This part closes a 10 kg bench shaker from below. Datum: instrument centre at bench level; y to the rear, z up.
- Chassis underside at z 18.5, with M5 foot screws at x ±77, y −102 and 127. Rubber feet, 36 mm across, press up at z 14.
- In use the instrument settles 2 mm, while the feet's rims stay with their tops at z 10. A sideways push must be stopped within 1 mm.
- Side wall: lower edge at z 30, 212 mm wide from y −146 to 156, corners 27 mm. Within these sizes the sides bulge by 2.5 mm and the front by 6 mm. Going up, the wall leans outward by 2.4° at the sides, 17° in front and 1° at the rear; this part carries on its slopes. Its outer 1.4 mm overlaps this part by up to 2.7 mm.
- Cover: M4 inserts facing down at (±82, −67.5, 118) and (±52, 99.5, 103); screw heads 8 mm.
- A drain spout, 8 mm across, ends at (50, 117, 98); lead it to the bench.
- At least 15 cm² of air inlet between y −140 and −110, gaps under 6 mm.
- Flame class V-0, ethanol wiping, 2,000 a year.

Floor, rim, screw towers and drain pipe in one piece call for injection moulding. PC-ABS V0 gives the flame class. Floor and rim are 3 mm thick.

- Bosses at the feet fill the last 1.5 mm up to the chassis, so the foot screws clamp solid plastic.
- Four hollow towers reach the inserts. Their bores taper 1°, from 12.5 mm to about 9 mm in the tallest, which still passes an 8 mm screw head. The head seats under a 3 mm end.
- The drain pipe rises to z 103 and so overlaps the spout by 5 mm.
- Rings 3 mm deep and 37.5 mm inside surround the feet. Once the instrument has settled they reach 1 mm below the rims' tops, and catch them after 0.75 mm of side movement.
- A 2.5 mm tongue enters the side wall with 0.25 mm of play.
- Eighteen slots of 5 × 21 mm admit the air.

The part in FreeCAD (millimetres):

```python
"""Base tray."""

import math

import FreeCAD as App
import Part
from FreeCAD import Vector

WALL = 3
TRAY_Z = 14
SEAM_Z = 30
WIDTH, FRONT, REAR, CORNER = 212, -146, 156, 27  # at the seam
SIDE_BOW, FRONT_BOW = 2.5, 6
SIDE_LEAN, NOSE_LEAN, REAR_LEAN = 2.4, 17, 1
LAP = 1.4
LAP_H = 2.5
DRAIN = (50, 117)
DRAIN_D = 14.5
DRAIN_Z = 103
FOOT_D, FEET = 36, [(x, y) for x in (-77, 77) for y in (-102, 127)]
CUP_D, CUP_H = 41, 3  # the tray's rings round the feet
TOWER_D, TOWERS = 17.5, [(-82, -67.5, 118), (82, -67.5, 118), (-52, 99.5, 103), (52, 99.5, 103)]
VENT_Y, VENT_W, VENT_L, VENT_PITCH, VENTS = -124, 5, 21, 7.5, 18  # air inlet
CHASSIS_Z = 18.5
CLEAR = {3: 3.4, 4: 4.5, 5: 5.5}


def tan(angle):
    return math.tan(math.radians(angle))


def rod(x, y, d, z0, z1, draft=0):
    """A round boss or hole, d across at z0, that narrows toward z1."""
    base, axis, h = Vector(x, y, z0), Vector(0, 0, z1 - z0), abs(z1 - z0)
    if draft:
        return Part.makeCone(d / 2, d / 2 - h * tan(draft), h, base, axis)
    return Part.makeCylinder(d / 2, h, base, axis)


def rounded(w, l, r, x=0, y=0, z=0):
    """The outline of a rounded rectangle, centred on x, y."""
    arcs = []
    for n, (i, j) in enumerate([(1, 1), (-1, 1), (-1, -1), (1, -1)]):
        centre = Vector(x + i * (w / 2 - r), y + j * (l / 2 - r), z)
        circle = Part.Circle(centre, Vector(0, 0, 1), r)
        arcs.append(Part.ArcOfCircle(circle, n * math.pi / 2, (n + 1) * math.pi / 2))
    edges = []
    for a, b in zip(arcs, arcs[1:] + arcs[:1]):
        edges += [a.toShape(), Part.LineSegment(a.EndPoint, b.StartPoint).toShape()]
    return Part.Wire(edges)


def bowed(w, y0, y1, r, side, front, offset=0):
    """A rounded outline, w wide from y0 to y1, whose sides and front bulge.

    The finished outline is then offset inward.
    """
    x, y = w / 2 - side, y0 + front
    half = (y1 - y) / 2
    front_r = (x**2 + front**2) / (2 * front)
    side_r = (half**2 + side**2) / (2 * side)
    front_c = Vector(0, y0 + front_r, 0)
    side_c = Vector(w / 2 - side_r, y + half, 0)

    # centres of the right-hand corners, r inside both of their neighbours
    a, b = front_r - r, side_r - r
    u = side_c - front_c
    d = u.Length
    u.normalize()
    along = (a**2 - b**2 + d**2) / (2 * d)
    nose = front_c + u * along + Vector(-u.y, u.x, 0) * math.sqrt(a**2 - along**2)
    tail = Vector(side_c.x + math.sqrt(b**2 - (y1 - r - side_c.y) ** 2), y1 - r, 0)

    # the right half from front to rear, three points to an arc
    r -= offset
    n1 = (nose - front_c).normalize()
    n2 = (nose - side_c).normalize()
    n3 = (tail - side_c).normalize()
    n4 = Vector(0, 1, 0)
    right = [
        nose + n1 * r,
        nose + (n1 + n2).normalize() * r,
        nose + n2 * r,
        Vector(w / 2 - offset, side_c.y, 0),
        tail + n3 * r,
        tail + (n3 + n4).normalize() * r,
        tail + n4 * r,
    ]
    left = [Vector(-p.x, p.y, 0) for p in reversed(right)]

    edges = [Part.Arc(*right[i:i + 3]).toShape() for i in (0, 2, 4)]
    edges.append(Part.LineSegment(right[-1], left[0]).toShape())
    edges += [Part.Arc(*left[i:i + 3]).toShape() for i in (0, 2, 4)]
    edges.append(Part.Arc(left[-1], Vector(0, y0 + offset, 0), right[0]).toShape())
    return Part.Wire(edges)


def plan(inset=0, z=SEAM_Z, offset=0):
    """The tray's outline at height z."""
    side, nose, rear = ((z - SEAM_Z) * tan(lean) - inset for lean in (SIDE_LEAN, NOSE_LEAN, REAR_LEAN))
    wire = bowed(WIDTH + 2 * side, FRONT - nose, REAR + rear, CORNER - inset, SIDE_BOW, FRONT_BOW, offset)
    return wire.translated(Vector(0, 0, z))


def tray_body(inset=0):
    bottom = TRAY_Z + inset
    body = Part.makeLoft([plan(inset, bottom), plan(inset, SEAM_Z)], True, True)
    edges = [e for e in body.Edges if abs(e.CenterOfMass.z - bottom) < 0.01]
    return body.makeFillet(4 - inset, edges)


lip_top = plan(LAP + 0.25, offset=LAP_H * tan(2)).translated(Vector(0, 0, LAP_H))
lip = Part.makeLoft([plan(LAP + 0.25), lip_top], True, True)
tray = tray_body().fuse(lip).removeSplitter()
tray = tray.cut(tray_body(WALL))
tray = tray.cut(Part.Face(plan(WALL)).extrude(Vector(0, 0, LAP_H)))

bosses, holes = [], []
for x, y in FEET:
    bosses.append(rod(x, y, 12, TRAY_Z + WALL, CHASSIS_Z, draft=2))
    bosses.append(rod(x, y, CUP_D, TRAY_Z, TRAY_Z - CUP_H, draft=2))
    holes.append(rod(x, y, FOOT_D + 1.5, TRAY_Z - CUP_H, TRAY_Z, draft=2))
    holes.append(rod(x, y, CLEAR[5], TRAY_Z, CHASSIS_Z))
bosses.append(rod(0, 0, 6, TRAY_Z, TRAY_Z - CUP_H, draft=5))  # sprue pad
for x, y, top in TOWERS:
    bosses.append(rod(x, y, TOWER_D, TRAY_Z, top, draft=1))
    holes.append(rod(x, y, TOWER_D - 5, TRAY_Z, top - WALL, draft=1))
    holes.append(rod(x, y, CLEAR[4], TRAY_Z, top))
bosses.append(rod(*DRAIN, DRAIN_D, TRAY_Z, DRAIN_Z, draft=0.6))
holes.append(rod(*DRAIN, DRAIN_D - 4, TRAY_Z, DRAIN_Z, draft=0.6))

shrink = WALL * tan(3)
vent = Part.makeLoft(
    [
        rounded(VENT_W - 2 * shrink, VENT_L - 2 * shrink, 1.5 - shrink, 0, VENT_Y, TRAY_Z),
        rounded(VENT_W, VENT_L, 1.5, 0, VENT_Y, TRAY_Z + WALL),
    ],
    True,
    True,
)
for i in range(VENTS):
    holes.append(vent.translated(Vector((i - (VENTS - 1) / 2) * VENT_PITCH, 0, 0)))

tray = tray.multiFuse(bosses).removeSplitter()
result = tray.cut(holes).removeSplitter()
Part.show(result)
```
